Customers screw their tools to the tip of our cylinder's rod; you are designing that tip.

Datum is the shoulder that the tool's fittings face. Ahead of it the standard asks for M12 x 1.25, 24 mm long. Behind it, at 10 mm, begins a stainless tube 19.96 mm across. The tube has M17 x 0.75 to 14 mm deep, a relief, then a smooth 16.25 mm seat from 17.5 to 33 mm deep. Adhesive may be used.

A 13 mm spanner must hold the piece between shoulder and tube, and tightens it with 20 N m. A seal with a lip of about 19 mm is later pushed over it from the front, and must not be cut.

It sees 6,020 N push and pull, and 98 N sideways at the tip, for 3 million cycles in dry halls. 1,000 a year.

Two threads, a pilot and a collar on one axis make this a turned part. Stainless 303 cuts cleanly and needs no plating; the flats are milled and the piece is passivated.

The M12 thread ends in a rounded relief of 10.2 mm. That is the weakest section: 82 mm², or 74 MPa from the thrust, with about 23 MPa of bending from the side load.

The 10 mm behind the shoulder are shared by a 16 mm neck, 6 mm long with 13 mm flats, and a 4 mm collar that bears on the tube. The collar is 19.9 mm, just under the tube. Its front is a 20° cone starting at 18.8 mm, smaller than the seal's lip, so the seal rides up without being cut.

In the tube, the M17 thread pulls the collar tight. Behind it a 16.21 mm pilot centres the piece and gives about 14 mm of bonded length, 8 MPa if the bond took everything.

The model, in OpenSCAD:

```openscad
// Rod end. z runs from the tip's front end toward the tube; the shoulder, the brief's datum, is at z = 24.

$fn = 96;
eps = 0.01;

LEAD_IN = 0.5;
// thread reliefs after DIN 76
RELIEF_R = 0.6;
RELIEF_ANGLE = 30;
TIP_D = 12;
TIP_L = 24;
TIP_RELIEF_D = 10.2;
TIP_RELIEF_L = 3.5;
TIP_EDGE = 0.9;
NECK_D = 16;
NECK_L = 6;
FLATS_AF = 13;
COLLAR_D = 19.9;
COLLAR_L = 4;
SEAL_LEAD_ANGLE = 20;
COLLAR_LEAD_L = 1.5;
PLUG_D = 17;
PLUG_PITCH = 0.75;
PLUG_THREAD_L = 14;
PLUG_L = 32;
PLUG_RELIEF_D = 15.8;
PLUG_RELIEF_L = 2.5;
PLUG_GROOVE_W = 3;
SOCKET_BORE = PLUG_D - PLUG_PITCH;  // H8
PLUG_PILOT_D = SOCKET_BORE - 0.04;  // centres the collar; its bond takes most of the thrust off the tube ahead of the thread
COLLAR_LEAD_D = COLLAR_D - 2 * COLLAR_LEAD_L * tan(SEAL_LEAD_ANGLE);

function unit(v) = v / norm(v);

// The points of an arc of radius r at corner p, between the directions u and v of its two edges.
function fillet_points(p, u, v, r, steps = 16) =
    let (
        half = acos(u * v) / 2,
        centre = p + unit(u + v) * r / sin(half),
        start = p + u * r / tan(half) - centre,
        from = atan2(start[1], start[0]),
        sweep = sign(cross(v, u)) * (180 - 2 * half)
    )
    [for (i = [0 : steps]) let (a = from + sweep * i / steps) centre + r * [cos(a), sin(a)]];

function corner_points(p, u, v, size) =
    size == 0 ? [p]
    : size > 0 ? [p + size * u, p + size * v]
    : fillet_points(p, u, v, -size);

// Half of a round piece's section from [diameter, z] corners; a third number is a chamfer, or if negative a radius.
module half_section(corners) {
    n = len(corners);
    pts = [for (c = corners) [c[0] / 2, c[1]]];
    polygon([
        for (i = [0 : n - 1])
            let (
                p = pts[i],
                u = unit(pts[(i + n - 1) % n] - p),
                v = unit(pts[(i + 1) % n] - p),
                size = len(corners[i]) > 2 ? corners[i][2] : 0
            )
            each corner_points(p, u, v, size)
    ]);
}

// The length of the slope from a thread's crests down into its relief.
function relief_ramp(d, floor_d) = (d - floor_d) / 2 / tan(RELIEF_ANGLE);

collar = TIP_L + NECK_L;
seat = collar + COLLAR_L;
tip_relief = TIP_L - TIP_RELIEF_L;
crests = seat + PLUG_RELIEF_L;
groove = seat + PLUG_THREAD_L;

module rod_end() {
    difference() {
        rotate_extrude()
            half_section([
                [0, 0],
                [TIP_D, 0, TIP_EDGE],
                [TIP_D, tip_relief],
                [TIP_RELIEF_D, tip_relief + relief_ramp(TIP_D, TIP_RELIEF_D), -RELIEF_R],
                [TIP_RELIEF_D, TIP_L, -RELIEF_R],
                [NECK_D, TIP_L, LEAD_IN],
                [NECK_D, collar],
                [COLLAR_LEAD_D, collar],
                [COLLAR_D, collar + COLLAR_LEAD_L],
                [COLLAR_D, seat],
                [PLUG_RELIEF_D, seat, -RELIEF_R],
                [PLUG_RELIEF_D, crests - relief_ramp(PLUG_D, PLUG_RELIEF_D), -RELIEF_R],
                [PLUG_D, crests],
                [PLUG_D, groove, LEAD_IN],
                [PLUG_RELIEF_D, groove],
                [PLUG_RELIEF_D, groove + PLUG_GROOVE_W],
                [PLUG_PILOT_D, groove + PLUG_GROOVE_W],
                [PLUG_PILOT_D, seat + PLUG_L, LEAD_IN],
                [0, seat + PLUG_L]
            ]);

        // spanner flats
        for (side = [0, 1])
            mirror([0, side, 0])
                translate([-NECK_D / 2, FLATS_AF / 2, collar])
                    mirror([0, 0, 1])
                        cube([NECK_D, NECK_D, NECK_L + eps]);
    }
}

rod_end();
```
